To reset the work rest of a bench grinder, people loosen and tighten a clamp by hand, often with dusty gloves. Design the piece they turn. It runs on an M6 bolt that cannot rotate and stands 7.2 mm out of a serrated washer, 14.2 mm across. Leaning on the rest pulls on the bolt with up to 420 N, and the clamp must not open then. There is free space all round. The grinder has two of these, so 100,000 a year.

Fingers can give about 0.7 N m on a small star, and on M6 that clamps with about 0.7 / (0.2 × 0.006) = 580 N, more than the 420 N pull. So a star of 22 mm is enough: six round lobes, 4.5 mm thick, which a glove can grip.

The body is PA6, injection-moulded. A thread in nylon would wear with every adjustment, so the body is moulded round a knurled blind brass insert, 9 mm across and 11 long. The knurl, which the model leaves out, carries the fingers' torque from the nylon to the brass, and a groove keeps the insert from pulling out. The insert's 9.5 mm of thread takes the 7.2 mm of bolt without bottoming, and its closed end keeps grit out. A round stem, 15 mm across at its foot, covers the washer and sets the star off, so that fingers clear the rest. The whole is 14 mm long, with slight draft for the tool.

The model, in CadQuery:

```python
"""Knob."""

import cadquery as cq

KNOB_D, KNOB_L, STAR_D, STAR_T, LOBES, LOBE_D = 15, 14, 22, 4.5, 6, 7
INSERT_D = 9
INSERT_L = 11


def ring(bore, d, thickness):
    return cq.Workplane("XY").circle(d / 2).circle(bore / 2).extrude(thickness)


def make_insert():
    groove = ring(INSERT_D - 1.2, INSERT_D, 1.5).translate((0, 0, INSERT_L / 2))
    return cq.Workplane("XY").circle(INSERT_D / 2).extrude(INSERT_L).cut(groove)


def knob_body():
    star = (
        cq.Sketch()
        .circle(STAR_D / 2 - 2)
        .parray((STAR_D - LOBE_D) / 2, 0, 360, LOBES)
        .circle(LOBE_D / 2)
        .reset()
        .clean()
        .vertices()
        .filter(lambda v: abs(v.Center().Length - STAR_D / 2 + 2) < 0.01)
        .fillet(1.5)
        .reset()
    )
    head = (
        cq.Workplane("XY")
        .workplane(offset=KNOB_L - STAR_T)
        .placeSketch(star)
        .extrude(STAR_T, taper=1.5)
    )
    neck = (
        cq.Workplane("XZ")
        .polyline([
            (0, 0),
            (KNOB_D / 2, 0),
            (KNOB_D / 2 + 0.25, KNOB_L - STAR_T),
            (0, KNOB_L - STAR_T),
        ])
        .close()
        .revolve(360, (0, 0, 0), (0, 1, 0))
    )
    return head.union(neck)


result = knob_body().cut(make_insert())
```
